- The link between a robot's neck post and its face shell, hidden inside the head.
- Datum: x = 0 on the head's centreline, y = 0 at the nodding axis, y upward.
- Behind: the front edge of an 8 mm thick upright post, with M3 threads at y = 85, 105 and 125.
- In front: four M4 fixing points of the face, at (±22, 60) and (±84, 146). Their seats lie 12 mm ahead of this part's front, on spacer sleeves.
- Load: a visitor pushes the face with 100 N; take all of it on the upper two points.
- Dry indoor air.
- Yearly quantity: 30.

The face's fixing points lie in one plane and form a trapezoid, wide at the top. The plate follows it: 56 mm wide below, up to 192 mm above, before its corners are rounded by 5 mm.

I use 3 mm 6061-T6. With 50 N on each upper point, the bending moment at the post's side is 50 × 80 = 4,000 N mm. Over the plate's 107 mm height that gives 4,000/(107 × 3²/6) = 25 MPa, about a tenth of the alloy's yield.

Three 3.4 mm holes down the middle meet the post. The height of this row steadies the plate against nodding; against twisting it has only the post's 8 mm edge. Four 4.5 mm holes take the face's screws. Two 26 mm round windows lie beside the post.

There are no threads or bends, so laser cutting finishes the shape, and tumbling takes off the burrs.

CAD program (CadQuery, mm):

```python
"""Head plate."""

import cadquery as cq

TILT_Z = 990
CLEAR = {2: 2.4, 2.5: 2.9, 3: 3.4, 4: 4.5, 5: 5.5, 6: 6.6}
PLATE_T = 3
HEAD_POST_BOLTS = (1075, 1095, 1115)
FACE_BOSSES = [(-22, 1050), (22, 1050), (-84, 1136), (84, 1136)]


def both_sides(points):
    return points + [(-x, y) for x, y in points[::-1]]


up = lambda points: [(x, z - TILT_Z) for x, z in points]
plate = (
    cq.Workplane("XY")
    .polyline(both_sides([(28, 52), (96, 144), (92, 159)]))
    .close()
    .extrude(PLATE_T)
    .edges("|Z")
    .fillet(5)
)
for d, points in (
    (CLEAR[4], up(FACE_BOSSES)),
    (CLEAR[3], up((0, z) for z in HEAD_POST_BOLTS)),
    (26, [(-28, 94), (28, 94)]),
):
    plate = plate.cut(cq.Workplane("XY").pushPoints(points).circle(d / 2).extrude(PLATE_T))

result = plate
```
